Two hydraulic cylinders act on the trimmer's mast, and each is pinned between a pair of these parts. The datum is the pin's centre.

The pin is 25 mm thick and lies 34 mm off a flat steel face on the mast, 88 mm wide. The cylinder's eye is 31 mm wide and the two sides stand 32 mm apart. The eye reaches 23 mm from the pin's centre.

At the lower position the cylinder pushes up along the mast; at the upper one, 232 mm higher, it pushes down. Each cylinder pushes with up to 27.5 kN, within 13 degrees of the mast's length, and the load repeats with every arm movement. A single part number for all four places would please the stores. 600 a year. Outdoors, with grease and dust.

Each lug takes half of the cylinder's push, 13.75 kN, on a 34 mm lever from the mast's face. That makes 468 N·m at the weld, so the foot should be long in the direction of the push.

The foot is 88 mm long and reaches 34 mm toward the cylinder and 54 mm away from it. In 8 mm S355 plate the bending stress there is 45 MPa; a 60 mm foot would see about twice that. Putting the extra length on the far side leaves the cylinder's side short. Turned over, the same blank suits the upper position.

The head is rounded to 27 mm radius, which leaves 14.5 mm of steel round the finished 25 mm hole. Pin pressure in the hole is 69 MPa.

The profile is laser-cut. The holes are reamed in line after each pair is welded, because welding pulls the plates and the pin must pass straight through both. A hole cut at its finished 25 mm would leave the reamer nothing to cut, so the blank has it at 24 mm, with 0.5 mm to ream away all round.

CAD program (OpenSCAD, mm):

```openscad
// Mast lug. Its long side trails away from the cylinder.

$fn = 96;

PLATE_T = 8;
PIN_D = 25;
REAM_ROOM = 1;  // the hole is cut so much smaller, and reamed to PIN_D in line after each pair is welded
ARM_TUBE = [80, 100, 4];  // deep, wide, wall
LUG_X = -82;
LUG_R = 27;
DOUBLER_T = 8;

ARM_DEEP = ARM_TUBE[0] / 2;

x = -ARM_DEEP - DOUBLER_T - LUG_X;

rotate([90, 0, 0])
    linear_extrude(PLATE_T, center = true)
        difference() {
            hull() {
                polygon([[x, -34], [x, 54], [0, 0]]);
                circle(LUG_R);
            }
            circle(d = PIN_D - REAM_ROOM);
        }
```
